- Shares out one pole of a quadcopter's 66.6 V battery. One piece must serve as plus and as minus.
- Datum: the bar's middle; x along it.
- Supply: a lug with an M6 bolt at x = -4.
- Four motor connectors stand on top at x = ±30 and ±53. Each has a flat tab, 12 mm wide, with an M4 hole 11.5 mm further out.
- Two M4 fuse studs or lugs at x = ±16.
- Two plastic posts carry the bar at x = ±74, with 2.9 mm screws.
- Current: 230 A for a whole flight, 580 A for seconds, shared equally by the motors.
- Room: a closed box, x = ±81. The other pole's bar lies alongside, 24 mm from centre to centre. Midway between the two, at x = ±72, stand two plastic posts for the box's lid, 6.5 mm thick.
- Damp air and vibration. 800 a year.

The supply enters near the middle, so each half carries only half of the current. That sets the section: copper flat, 15.875 x 4.8 mm. At the supply's 6.4 mm hole (15.875 - 6.4) x 4.8 = 45 mm² remain, and 115 A gives 2.5 A/mm². In a burst it is 6.4 A/mm² for seconds. That matters in a closed box with no moving air.

Stock flat needs only sawing, drilling and tapping. The bar is 158 mm long, 2 mm short of the box's wall at each end, and a gap of 8 mm stays between the two poles. The lid's posts stand in that gap with 0.8 mm to spare on each side, so the bar can't be made wider there.

The M4 holes are tapped right through the 4.8 mm, so connectors and fuses go on from above without nuts. They lie at x = ±16, ±41.5 and ±64.5. The supply has a plain 6.4 mm hole for a bolt and nut.

Tin plating keeps the contact faces from tarnishing. Turned end for end, the bar serves the other pole.

The part in FreeCAD (millimetres):

```python
"""Bus bar."""

import FreeCAD as App
import Part
from FreeCAD import Vector

FRONT, REAR, LEFT, RIGHT = -1, 1, 1, -1
SIDES = (LEFT, RIGHT)
BUS_SIZE = (158, 15.875)
BUS_T = 4.8
BUS_SCREW = 74
ARM_TAP = {FRONT: 53, REAR: 30}
ARM_PLUG_REACH = 11.5
CONVERTER_TAP = -16
FEED_BOLT = -4

# (x, diameter) of each through hole
BUS_BORES = [*((k * BUS_SCREW, 3.4) for k in SIDES), (FEED_BOLT, 6.4),
             *((k * x, 4) for k in SIDES for x in (CONVERTER_TAP, *(tap + ARM_PLUG_REACH for tap in ARM_TAP.values())))]

bar = Part.makeBox(BUS_SIZE[0], BUS_SIZE[1], BUS_T, Vector(-BUS_SIZE[0] / 2, -BUS_SIZE[1] / 2, 0))
holes = [Part.makeCylinder(d / 2, BUS_T + 2, Vector(x, 0, -1)) for x, d in BUS_BORES]

result = bar.cut(holes)
Part.show(result)
```
